- Job: links a mower's cutting deck to one of the four arms that lift it.
- Quantity: 1,600 a year, four a machine.
- Deck: flat steel plate, 3 mm thick. Its top face, under the pin, is the datum.
- Pin: 12 mm, lying across the machine, 39.4 mm above the datum. The arm swings in the machine's length direction, beside the hanger and 1.5 mm from it.
- The hanger may be at most 6.5 mm thick, between the arm's bush and the pin's head.
- Loads at the pin: 660 N up, when the deck jolts on two arms; 280 N sideways, on a slope; 480 N lengthways, when the deck runs against a stump.
- The four pins must line up with their arms, so each hanger has to find its place on the deck by itself before it is joined.
- Wet clippings lie on the deck.

The sideways load decides the foot, because it bends the plate the weak way: 280 x 39.4 = 11,000 Nmm. A plate 6 mm thick on a foot 70 mm long has 70 x 6² / 6 = 420 mm³, which gives 26 MPa. The long foot also spreads the load over the thin deck. Lengthways the same foot is far stiffer, and the stump gives only about 4 MPa.

I cut it from S235 by laser, weld it to the deck and coat the two together. A folded bracket would be stiffer sideways, but wouldn't fit the 6.5 mm beside the arm.

A tab 30 mm long and 3 mm deep stands under the foot. It drops into a slot in the deck, fills its thickness and fixes the place without a jig.

From the foot the sides taper to an eye of 15 mm radius. Its 12.3 mm hole is left as cut, since the pin turns in the arm's bush and not here.

The model, in OpenSCAD:

```openscad
// Hanger. Its y points up from the deck's top face, on y = 0; x runs along the machine, and z across it from the plate's middle.

$fn = 96;
eps = 0.01;

CUT_PLAY = 0.3;
PLATE_T = 6;
RAIL_Z = 297;
ARM_L = 230;
ARM_DROOP = 14.5;
HANGER_PIN_D = 12;
CUT_NOW = 135;
DECK_T = 3;
DECK_TOP = CUT_NOW + 65;

ARM_TIP = ARM_L * [cos(ARM_DROOP), -sin(ARM_DROOP)];
HANGER_Z = RAIL_Z + ARM_TIP[1];
HANGER_TAB = 30;

// A flat piece about its middle plane.
module plate(t) {
    linear_extrude(height = t, center = true) children();
}

base = 70;
height = HANGER_Z - DECK_TOP;
radius = 15;
hole = HANGER_PIN_D + CUT_PLAY;
tab = HANGER_TAB;

plate(PLATE_T)
    difference() {
        union() {
            hull() {
                translate([0, height]) circle(radius);
                for (side = [-1, 1])
                    translate([side * (base / 2 - 3), 3]) circle(3);
            }
            translate([-base / 2, 0]) square([base, 3]);
            translate([-tab / 2, -DECK_T]) square([tab, DECK_T + eps]);
        }
        translate([0, height]) circle(hole / 2);
    }
```
